Single uprights in a robot cell, one for a small lift and one for a signal light, need a foot that holds them on the cell plate.

With the tube's axis as datum:
- The tube is 30 mm across with a ground surface that must stay unmarked. It must be free to turn and slide until it is locked.
- The plate has four M6 threads, at x ±20 and y -28 and +24.
- The plate's edge lies at y +38, and the foot must not overhang it.
- The signal light's cable comes up through the plate on the axis.
- The worst load is a 50 N push at the top of the signal light, 620 mm above the plate, from any side.
- The lock must be reachable with the foot bolted down.
- Dry and indoors. Each cell has two, so plan for 120 a year.

The tube has to be gripped all round without a mark, and set by hand before it is locked. That asks for a bored ring with a slit. I mill it from 6061, bore it, cross-drill and slit it, and tumble it to take off the burrs.

The ring is 42 mm across, so 6 mm of wall surrounds the 30 mm bore, and it is 43 mm high to hold the tube upright. The bore goes right through, which lets the cable pass into the tube. The slit and its 20 mm wide lug point to -y, away from the plate's edge. One M5 screw closes them at y -29.

The flange is 13 mm thick and ends at y +32, 6 mm short of the edge. The push makes 50 x 0.62 = 31 N m, or 775 N on a pair of M6 screws 40 mm apart, which they carry easily. Their heads end 19 mm up, and the M5 screw lies at 30 mm, so its key passes above them.

The part in FreeCAD (millimetres):

```python
"""Foot clamp."""

import math
import FreeCAD as App
import Part
from FreeCAD import Vector

CLEARANCE = {5: 5.5, 6: 6.6}  # ISO 273
PILLAR_D = 30
CLAMP_H = 43
CLAMP_FLANGE = 13
SLIT = 2
LUG_W = 20
LUG_END = -36
BODY_R = 21
BODY_FILLET = 5.5
PINCH_Z = 30
FOOT_CLAMP_SCREWS, FOOT_PINCH_Y = [(x, y) for x in (-20, 20) for y in (-28, 24)], -29


def block(x0, x1, y0, y1, z0, z1, r=0):
    """A box between those faces; r rounds its edges along Z."""
    box = Part.makeBox(x1 - x0, y1 - y0, z1 - z0, Vector(x0, y0, z0))
    if r:
        upright = [e for e in box.Edges if e.BoundBox.ZLength > (z1 - z0) / 2]
        box = box.makeFillet(r, upright)
    return box


def seat(part, d, mouth, floor, y, lead=0.5):
    """A fitting bore with a lead-in chamfer at its mouth."""
    hole = Part.makeCylinder(d / 2, mouth - floor, Vector(0, y, floor))
    chamfer = Part.makeCone(d / 2, d / 2 + lead, lead, Vector(0, y, mouth - lead))
    return part.cut(hole).cut(chamfer)


def pinch(part, pillar_y, screw_y):
    """Slits a clamp from its bore outward, and drills for the screw that draws it shut."""
    across = Vector(1, 0, 0)
    part = seat(part, PILLAR_D, CLAMP_H, 0, pillar_y)
    part = part.cut(block(-SLIT / 2, SLIT / 2, 2 * screw_y, pillar_y, 0, CLAMP_H))
    part = part.cut(Part.makeCylinder(CLEARANCE[5] / 2, LUG_W / 2, Vector(0, screw_y, PINCH_Z), across))
    return part.cut(Part.makeCylinder(5 / 2, LUG_W / 2, Vector(-LUG_W / 2, screw_y, PINCH_Z), across))


def body_profile():
    """The round body and its lug, with fillets where they meet."""
    half = LUG_W / 2
    # centre of the right-hand fillet, and where it touches the round body
    cx = half + BODY_FILLET
    cy = -math.sqrt((BODY_R + BODY_FILLET) ** 2 - cx ** 2)
    k = BODY_R / (BODY_R + BODY_FILLET)
    tx, ty = cx * k, cy * k
    # middle of the fillet arc
    a = (math.pi + math.atan2(-cy, -cx)) / 2
    mx, my = cx + BODY_FILLET * math.cos(a), cy + BODY_FILLET * math.sin(a)

    edges = [
        Part.LineSegment(Vector(-half, LUG_END, 0), Vector(half, LUG_END, 0)),
        Part.LineSegment(Vector(half, LUG_END, 0), Vector(half, cy, 0)),
        Part.Arc(Vector(half, cy, 0), Vector(mx, my, 0), Vector(tx, ty, 0)),
        Part.Arc(Vector(tx, ty, 0), Vector(0, BODY_R, 0), Vector(-tx, ty, 0)),
        Part.Arc(Vector(-tx, ty, 0), Vector(-mx, my, 0), Vector(-half, cy, 0)),
        Part.LineSegment(Vector(-half, cy, 0), Vector(-half, LUG_END, 0)),
    ]
    return Part.Face(Part.Wire([e.toShape() for e in edges]))


clamp = body_profile().extrude(Vector(0, 0, CLAMP_H))
clamp = clamp.fuse(block(-27, 27, LUG_END, 32, 0, CLAMP_FLANGE, 3)).removeSplitter()
for x, y in FOOT_CLAMP_SCREWS:
    clamp = clamp.cut(Part.makeCylinder(CLEARANCE[6] / 2, CLAMP_FLANGE, Vector(x, y, 0)))
clamp = pinch(clamp, 0, FOOT_PINCH_Y)

result = clamp.removeSplitter()
Part.show(result)
```
